Upright housing of an oil diffusion pump. Vapour jets condense on its cooled inner wall above a boiler. Heights are from its lower end; 0° faces the foreline.
- Top end: enters a flange socket 122.4 mm across, from 250 to 254 mm.
- Inside: at least 80 cm² free round a 58 mm jet.
- Boiler floor: enters from below. Its rim, 118.9 mm across, must stop with its upper face at 29 mm, and be joined vacuum-tight.
- Foreline pipe: 30 mm outside, at 0°, axis at 83 mm.
- Heater: two 8 mm ceramic bushes pass out at 19 mm, 12 mm either side of 0°. They go in tilted by up to 18°.
- Cable eyelet: 10 mm, at 0°, 9.5 mm up.
- Cooling coil: brazed on outside, from about 120 to 224 mm.
- Atmosphere outside, vacuum and hot oil inside. The floor is at 280 °C and the cooled wall near 30 °C; little heat may pass between them.
- 200 a year.

The wall has to hold vacuum and be a poor path for the boiler's heat. I use stainless tube, 122 mm outside with a 2 mm wall. Atmosphere stresses it to only 0.1 MPa × 61 / 2 = 3 MPa. From floor to coil it leaks 16 W/mK × 754 mm² × 250 K / 90 mm, about 34 W; mild steel would leak about 105 W.

The 118 mm bore leaves 83 cm² round the top jet.

The foot is bored to 119 mm up to 29 mm. That leaves a 0.5 mm shoulder, which stops the floor's rim at its height without a jig, ready for welding.

Everything else is holes on the foreline side: 30.4 mm for the pipe, 10.1 mm for the eyelet, and two of 11 mm for the heater's bushes, which need the extra room because they enter at a tilt. Tube needs only facing, boring and piercing, so there is no long seam to weld and test.

The part in build123d (millimetres):

```python
"""Barrel."""

from build123d import *

WELD_GAP = 0.4
SLIP = 0.1
BARREL_D, WALL = 122, 2
INLET_Z = 250
INLET_SOCKET = 4
BARREL_H = INLET_Z + INLET_SOCKET
FLOOR_Z = 26
FLOOR_PAD = 1.5
FLOOR_RIM = 1.5
FLOOR_BORE = 119
FLOOR_LEDGE = FLOOR_PAD + FLOOR_RIM
ARM_D = 30
ARM_Z = 83
PLATEN_T = 10
TRACK_H = 6
LEG_Y = 12
LEG_UP = TRACK_H / 2
LEG_END = 57
LEG_HOLE = 11
PLATEN_Z = FLOOR_Z - PLATEN_T
EYELET_D = 10
EYELET_Z = 9.5
UP = (Align.CENTER, Align.CENTER, Align.MIN)
ALONG_X = Rot(Y=90)


def half_section(*corners):
    """The sketch of a turned piece, from corners (diameter, z) or (diameter, z, chamfer)."""
    with BuildSketch(Plane.XZ) as sketch:
        with BuildLine():
            Polyline([(d / 2, z) for d, z, *_ in corners], close=True)
        make_face()
        for d, z, size in (corner for corner in corners if len(corner) == 3):
            chamfer(sketch.vertices().sort_by_distance((d / 2, z, 0))[0], size)
    return sketch.sketch


def cut_ring(inner, outer, z, height):
    revolve(half_section((inner, z), (outer, z), (outer, z + height), (inner, z + height)), mode=Mode.SUBTRACT)


def radial(d, z, angles):
    """Places on a round wall, their z pointing outward."""
    return [Rot(Z=angle) * Pos(d / 2, 0, z) * ALONG_X for angle in angles]


def pierce(places, d, depth=6):
    with Locations(places):
        Cylinder(d / 2, 2 * depth, mode=Mode.SUBTRACT)


def tube(d, wall, length):
    with BuildPart() as part:
        Cylinder(d / 2, length, align=UP, rotation=(0, 0, 200))
        Hole(d / 2 - wall)
    return part.part


TERMINALS = [Pos(LEG_END, y, PLATEN_Z + LEG_UP) * ALONG_X for y in (-LEG_Y, LEG_Y)]
BARREL_EYELET = radial(BARREL_D, EYELET_Z, [0])

with BuildPart() as part:
    add(tube(BARREL_D, WALL, BARREL_H))
    pierce(radial(BARREL_D, ARM_Z, [0]), ARM_D + WELD_GAP)
    cut_ring(0, FLOOR_BORE, 0, FLOOR_Z + FLOOR_LEDGE)  # the floor's seat
    pierce(TERMINALS, LEG_HOLE)
    pierce(BARREL_EYELET, EYELET_D + SLIP)

result = part.part
```
